The two halves of a plastic robot shoulder cover are drawn together by 3.5 × 16 mm tapping screws, and this piece gives one of them its hold inside the half away from the heads. Measure from the point where the screw crosses the parting plane. The screw reaches 11 mm into this half. The cover's end wall lies 16 mm to one side of the screw and leans 1.5° toward it with depth; on the other side a joint's lid lies 24 mm away. As the halves close, a sealing strip that belongs to the other half slides in along the end wall. It takes up 1.7 mm from the wall and reaches 20 mm deep. The shop needs 240 a year.

The piece has to hold a thread and stick to the wall, yet the sealing strip covers the wall's first 20 mm. So the block is 32 mm deep, and only its last 12 mm touch the wall: a bonded face of 24 × 12 mm, sloped 1.5° to match. In front of that it is cut back flat, which lets the strip slide in straight and clears its edge by 0.3 mm.

Laser-sintered PA12 takes a tapping screw well and needs no mould for this stepped shape. The pilot is 2.7 mm wide and 13 mm deep, 2 mm deeper than the screw reaches. On the joint's side the block ends 6 mm from the screw's axis, which leaves 4.6 mm of nylon beside the pilot and 18 mm of air to the lid. The front face stays 0.2 mm behind the parting plane, so that it doesn't hold the cover's halves apart.

CAD program (build123d, mm):

```python
"""Shoulder block B. Bonded to the cover's end wall, in the half away from the screws' heads.
The screw crosses the parting plane, y = 0, at (0, 0, -78). Depth runs toward -y; the end wall lies toward -z, the joint's lid toward +z."""

import math
from types import SimpleNamespace as Sizes
from build123d import *

TAPPING_PILOT = 2.7
TAPPING_CLEAR = 4
TAPPING_HEAD = 7.5
SHELL_WALL = 3
SPLIT = 0.2
END_DRAFT = 1.5
SHOULDER_R = 89
BASE_END = Sizes(radius=SHOULDER_R, at=97, slope=0.4, face=74, tilt=0, shift=0)
RIB_W = 12
BOSS_GRIP = 5
SHOULDER_BLOCK_Z = -78
PILOT_DEPTH = 13
LAP = 20
LAP_T = 1.5
LAP_GAP = 0.3
LINING = SHELL_WALL + 0.2
LAP_ROOM = LINING + LAP_T + LAP_GAP


def tan(angle):
    return math.tan(math.radians(angle))


def both(value):
    return -value, value


def outline(points, plane=Plane.XY):
    """A closed outline of straight lines; a third number rounds that corner."""
    with BuildSketch(plane) as sketch:
        with BuildLine():
            Polyline(*[p[:2] for p in points], close=True)
        make_face()
        for p in points:
            if len(p) > 2:
                fillet(sketch.vertices().sort_by_distance((*p[:2], 0))[0], p[2])
    return sketch.sketch


def turned(points, axis=Axis.Z):
    """A solid of revolution from (radius, z) about Z, or (x, radius) about X."""
    with BuildPart() as part:
        revolve(outline(points, Plane.XZ), axis)
    return part.part


def block(x, y, z):
    """A box between the given ends."""
    return Solid.make_box(abs(x[1] - x[0]), abs(y[1] - y[0]), abs(z[1] - z[0]), Plane((min(x), min(y), min(z))))


def rod(d, start, end):
    way = Vector(end) - Vector(start)
    return Solid.make_cylinder(d / 2, way.length, Plane(start, z_dir=way))


def end_place(end, draft):
    return Pos(0, 0, -end.at) * Rot(0, end.tilt, 0) * Pos(end.shift, 0, 0) * Rot(draft, 0, 0)


def beyond_end(end, wall, draft=0):
    """All that lies beyond a barrel's closed end."""
    face, reach = end.face - wall * math.tan(math.atan(end.slope) / 2), end.radius + end.shift + 9
    return end_place(end, draft) * turned([(0, wall), (face, wall), (reach, wall + (reach - face) * end.slope), (reach + 30, -120), (0, -120)])


def screw_bosses(spots, side, head_side=1):
    """Head room and clearance in one half, pilots in the other."""
    if side == head_side:
        return [rod(d, (x, side * start, z), (x, side * end, z)) for x, z in spots for d, start, end in ((TAPPING_HEAD, BOSS_GRIP, 100), (TAPPING_CLEAR, 0, BOSS_GRIP))]
    return [rod(TAPPING_PILOT, (x, 0, z), (x, side * PILOT_DEPTH, z)) for x, z in spots]


def lap_zone(x=both(700), z=both(200)):
    """Where the strip lies in the half without the heads."""
    return block(x, (-LAP - LAP_GAP, 0), z)


with BuildPart() as piece:
    add(block(both(RIB_W), (-SPLIT, -LAP - RIB_W), (-BASE_END.at, SHOULDER_BLOCK_Z + RIB_W / 2)))
    add([beyond_end(BASE_END, LINING, -END_DRAFT), lap_zone() & beyond_end(BASE_END, LAP_ROOM + LAP * tan(END_DRAFT))], mode=Mode.SUBTRACT)
    add(screw_bosses([(0, SHOULDER_BLOCK_Z)], -1), mode=Mode.SUBTRACT)

result = piece.part
```
